- Where: inside the screwed-on door of a sheet-steel cabinet, near each end.
- What for: hold the door's weight while its screws are out, and anchor a 2 mm wire tether.
- Datum: the door's inner face, and the top edge of the cabinet's lower lip.
- Lower lip: 2 thick, right behind the door. The cabinet floor is 20 below its top edge.
- Upper lip: its lower edge is 356 above the datum. The door must lift off and on between the two.
- Door: 2 mm steel, about 6 kg with its display and buttons, shared by two of these.
- Indoors, dry. 400 a year.

Standing on edge, a thin strip can be rib, hook and eye at once. It is laser-cut from 3 mm DC01, the same steel as the door, and welded to the door's inner face.

The foot is a hook that reaches 13.5 below the lip's top edge and stays clear of the cabinet floor. It stands 1 mm behind the lip, and its corner is cut back so that it finds its way in. With the screws in, the rib is 0.5 above the lip and carries nothing. With them out, the door settles on the lip.

The top ends 336 above the datum. That leaves 20 mm under the upper lip, more than the 14 needed to lift the hook out.

Over that length, the 20 mm depth also stiffens the door. A 6 mm hole near the top takes the tether, high up, where a tipping door pulls least.

The part in build123d (millimetres):

```python
"""Door rib. Its hook stands on the cabinet's lower lip while the door's screws are out, and its eye takes a tether.

y and z are the truck's: the door's inner face is y = 555, the lip's top edge z = 1322. y points out of the cabinet, z up.
It is drawn about x = 0; the door's two ribs stand at x = -355 and 355.
"""

from build123d import *

CUT = Mode.SUBTRACT
CABINET_BACK = 555
CABINET_LOW = 1300
CABINET_T = 2
CABINET_LIP = 22
DOOR_RIB_T = 3
TETHER_EYE = (CABINET_BACK - 11, 1648)


def pierce(points, d):
    with Locations(*points):
        Circle(d / 2, mode=CUT)


def outline(*corners):
    """A flat shape through corners (u, v), or (u, v, radius) where it is rounded."""
    with BuildSketch() as flat:
        Polygon(*[c[:2] for c in corners], align=None)
        for u, v, r in (c for c in corners if len(c) == 3):
            fillet(flat.vertices().sort_by_distance((u, v, 0))[0], r)
    return flat.sketch


lip, (y, z) = CABINET_LOW + CABINET_LIP + 0.5, TETHER_EYE
inner = CABINET_BACK - CABINET_T - 1
with BuildPart() as rib:
    with BuildSketch(Plane.YZ):
        add(outline((CABINET_BACK, lip), (CABINET_BACK, z + 10), (y - 9, z + 10, 8), (y - 9, lip - 14, 4), (inner - 3, lip - 14), (inner, lip - 9), (inner, lip)))
        pierce([TETHER_EYE], 6)
    extrude(amount=DOOR_RIB_T / 2, both=True)

result = rib.part
```
